Inside a driven wheel hub, electric leads leave a fixed axle close to a wall that turns at 69 rpm, and something that stands still must part them. It seats on the axle's shoulder, 55 mm across with a 32 mm spigot and two M3 threads at 22 mm radius, on opposite sides. From that face the turning wall is 1.5 mm below, and the leads run from 1.4 mm above, out to about 65 mm radius, where they rise away, in a space 200 mm across. Square to the threads, the leads rise through the shoulder between 6 and 22 mm from the axis, 11 mm wide, and a 5 mm control cable rises 21 mm out on the other side. Grease-free and dry; two per vehicle, 20 a year.

There is only 1.4 mm between the seat and the leads, so the guard is a flat disc of 1.21 mm sheet. Laser-cut 5052-H32 is stiff enough to overhang the shoulder by 42 mm with nothing on it but loose leads, and it keeps the full 1.5 mm from the turning wall.

The disc is 140 mm across, which covers the leads' 65 mm reach with 5 mm to spare. Its 34 mm bore passes the spigot freely.

One slot, 54 x 12 mm, runs across the bore. One end lets the leads up and the other lets the control cable through, so a single cut does both. Two 3.4 mm holes take the M3 screws.

The blanks are tumbled after cutting, as a laser's burr would wear through the insulation.

CAD program (CadQuery, mm):

```python
"""Lead guard. Stands still between the leads and the turning wall.

Its seat on the axle's shoulder is at z = 28, not at 0; the leads are above it and the wall below.
"""

import cadquery as cq

CLEARANCE = {3: 3.4, 4: 4.5, 5: 5.5, 6: 6.6, 8: 9, 10: 11}
COLLAR_Z = (28, 39)
FORK_D = 11
GUARD_D = 140
GUARD_T = 1.21
GUARD_SCREWS = (2, 22, 90)
STATOR_HUB_D = 34

count, radius, first = GUARD_SCREWS

guard = (
    cq.Workplane("XY", origin=(0, 0, COLLAR_Z[0]))
    .circle(GUARD_D / 2)
    .circle(STATOR_HUB_D / 2)
    .extrude(GUARD_T)
    .faces(">Z")
    .workplane()
    .slot2D(54, FORK_D + 1)
    .cutThruAll()
    .polarArray(radius, first, 360, count)
    .hole(CLEARANCE[3])
)

result = guard
```
